When the hand relaxes, this part must swing a pair of pliers open by 26°. Datum: pivot axis and the rear lever's back face, seen from the front; x towards the handles, y up.
- It fits round a 12.2 mm arbor, under a 16.5 mm cover 8.5 mm behind the face.
- Screws pass 8.85 mm from the axis and beyond, at 105, 53.5, 2, −49.5 and −101°.
- In the rear lever: a 1.9 mm hole, 2.2 mm deep, at (9.0, 4.0).
- In the front lever, 2.9 mm further forward: a like hole at radius 7.62, at 145° shut and 26° further anticlockwise when open, reached through a slot 2.5 mm wide.
- Friction and weight resist with about 140 N·mm. Closing may take 10 N at the hand, 120 mm out.
- 100,000 a year.

The room is a ring round an arbor, which suits a torsion spring. Spring steel wire of 1.8 mm enters the 1.9 mm holes. With the tool shut, the coil's mean radius is 7.3 mm: it has a 12.8 mm bore, 0.3 mm clear of the arbor, and is 16.4 mm outside, within the cover.

With 3.5 coils the rate is 206,000 × 1.8⁴ / (64 × 14.6 × 3.5) = 661 N·mm per radian, or 11.5 per degree. It is wound 55° when shut, of which about 8° goes into play. That leaves 540 N·mm shut and 240 open, more than the 140 of friction. The hand feels (540 + 140) / 120 = 5.7 N.

The coil is left-handed, so closing winds it tighter. Bending stress is 32 × 540 / (π × 1.8³) = 943 MPa before curvature.

One end runs out straight for 4.4 mm between the screw paths, then hooks forward. The other hooks forward directly from the coil. It is coiled, then blackened.

The model, in FreeCAD:

```python
"""Opening spring, drawn as wound with the tool shut, not free.

Origin: the pivot axis, on the joint face between the levers, 2.9 mm in front of the rear lever's back face; z points forward.
"""

import math

import FreeCAD as App
import Part
from FreeCAD import Vector

STRIP = 3.0
GRIND = 0.1  # taken off the joint face
PLATE = STRIP - GRIND
WIRE_D, COIL_R, COIL_PITCH, COIL_START, COIL_ANGLE, LEG, HOOK_R = 1.8, 7.3, 1.85, -18, 1260, 4.4, 2.2
SPRING_FLOAT = 0.1
HOOK_IN = 2


def polar(radius, angle):
    return Vector(radius * math.cos(math.radians(angle)), radius * math.sin(math.radians(angle)), 0)


def spring_path():
    """From the hook in the rear half, round the left-handed coil, to the hook in the front half."""
    height, up = COIL_PITCH * COIL_ANGLE / 360, Vector(0, 0, 1)
    low = -PLATE - SPRING_FLOAT - WIRE_D / 2 - height
    helix = Part.makeHelix(COIL_PITCH, height, COIL_R, 0, True)
    helix.translate(Vector(0, 0, low))
    helix.rotate(Vector(0, 0, 0), up, COIL_START)
    coil = helix.Edges[0]
    first, last = coil.Vertexes[0].Point, coil.Vertexes[-1].Point

    back, on = polar(1, COIL_START + 90), polar(1, COIL_START - COIL_ANGLE - 90)
    leg_end = first + back * LEG
    rear = leg_end + (back + up) * HOOK_R
    front = last + (on + up) * HOOK_R
    # halfway round each bend
    rear_mid = leg_end + up * HOOK_R + (back - up) * (HOOK_R * math.sqrt(0.5))
    front_mid = last + up * HOOK_R + (on - up) * (HOOK_R * math.sqrt(0.5))
    return Part.Wire(
        [
            Part.makeLine(Vector(rear.x, rear.y, HOOK_IN - PLATE), rear),
            Part.Arc(rear, rear_mid, leg_end).toShape(),
            Part.makeLine(leg_end, first),
            coil,
            Part.Arc(last, front_mid, front).toShape(),
            Part.makeLine(front, Vector(front.x, front.y, HOOK_IN)),
        ]
    )


path = spring_path()
start = path.Edges[0].Vertexes[0].Point
profile = Part.Wire(Part.Circle(start, Vector(0, 0, -1), WIRE_D / 2).toShape())
result = path.makePipeShell([profile], True, False)
Part.show(result)
```
